- Holds apart the inner rings of two ball bearings inside a small track wheel, so that side loads can't push the rings together.
- The bearings are 20 × 47 × 14 mm. Their outer rings stop on shoulders 64 mm apart in the wheel.
- A fixed 20 mm axle passes through. The inner rings are about 28 mm across at their faces.
- The wheel's bore around it is 32 mm and turns.
- It stands still with the axle; some damp may get past the bearings.
- Make 2,400 a year.

Length is the one size that matters. It must equal the 64 mm between the outer rings' shoulders: a shorter piece lets side load squeeze the balls, and a longer one takes the outer rings off their shoulders.

A stainless 304 tube, sawn and then faced at both ends on the lathe, gives that length with square ends. Sawing alone wouldn't.

The outside is 25 mm. It lands fully on the inner rings' faces and stays 3.5 mm clear of the turning bore. The inside is 20.4 mm, so it slides over the axle without having to fit it. The 2.3 mm wall that remains gives 164 mm² of section, ample for a wheel's side load. A 0.5 mm chamfer inside each end leads the axle through when the wheel is slid on.

The part in build123d (millimetres):

```python
"""Bearing spacer. Between the inner rings of a wheel's bearings."""

from build123d import *

LEAD_IN = 0.5
WHEEL_HALF = 46
WHEEL_BEARING = (20, 47, 14)  # 6204
SLEEVE, SLEEVE_WALL = 25, 2.3


def profile(*points):
    """Half section through (r, z) points, to be revolved about Z; a third number chamfers that corner."""
    corners = []
    for k, point in enumerate(points):
        here = Vector(point[:2])
        for other in (points[k - 1], points[(k + 1) % len(points)]) if len(point) > 2 else [None]:
            corners.append(here + (Vector(other[:2]) - here).normalized() * point[2] if other else here)
    return Plane.XZ * Face(Wire.make_polygon(corners))


half, bore = WHEEL_HALF - WHEEL_BEARING[2], SLEEVE / 2 - SLEEVE_WALL
with BuildPart() as spacer:
    revolve(profile((bore, -half, LEAD_IN), (SLEEVE / 2, -half), (SLEEVE / 2, half), (bore, half, LEAD_IN)))

result = spacer.part
```
